- Holds a swivelling hook in its support; the whole load of a one-ton hoist hangs on it.
- Pull: up to 18 kN at overload; it must not break below 40 kN.
- Datum: its bearing face, which presses on a thrust washer or thrust bearing with a bore of 17.2 mm or less.
- The hook's shank is threaded M16 x 2 from 3 to 19 mm behind the datum. A 4 mm spring pin, 26 mm long, crosses the shank at 14 mm and must lock the part.
- End play is to be set to about 0.3 mm.
- In the tighter of its two places it sits at the bottom of a 30 mm bore, with a plug 20 mm behind the datum. The pin goes in from the side; other tools reach it only from behind, before the plug is fitted.
- Each hoist has two, so 24,000 a year.

A spanner cannot get round a nut in a 30 mm bore, and a nut that carries a hook must not be able to unscrew. Slots in the rear face solve both: a tube key turns the nut by them, and the spring pin lies across two of them.

There are six slots, so the pin fits at every sixth of a turn. That moves the nut by 2 / 6 = 0.33 mm, fine enough to set the end play. They are 4.5 mm wide for the 4 mm pin, and 7.5 mm deep, which takes them just past it.

In front of the slots, 8.5 mm of unbroken thread remains. With metal over about 80% of its length, that part alone sees 40,000 / (π x 16 x 8.5 x 0.8) = 117 MPa in shear at 40 kN.

The nut is turned from tempered 42CrMo4 bar, so no heat treatment can distort the thread afterwards, and then blackened. It is 28 mm across, 1 mm clear of the bore all round, and 19 mm high, 1 mm short of the plug.

CAD program (CadQuery, mm):

```python
"""Hook nut. Castellated: a tube key turns it by its slots, and a spring pin through the shank locks it at any sixth of a turn"""

import cadquery as cq

HOOK_THREAD = 16
HOOK_NUT_D = 28
HOOK_NUT_H = 19
NUT_SLOTS = 6
NUT_SLOT = (4.5, 7.5)

lead = 0.5
width, depth = NUT_SLOT

part = (
    cq.Workplane("XY")
    .circle(HOOK_NUT_D / 2)
    .extrude(-HOOK_NUT_H)
    .edges("%CIRCLE")
    .chamfer(lead)
    .faces(">Z")
    .workplane()
    .hole(HOOK_THREAD)
)

# Each slot runs from inside the bore out past the rim
result = (
    part.copyWorkplane(cq.Workplane("XY", origin=(0, 0, -HOOK_NUT_H)))
    .polarArray(HOOK_NUT_D / 2, 90, 360, NUT_SLOTS)
    .rect(HOOK_THREAD, width)
    .cutBlind(depth)
)
```
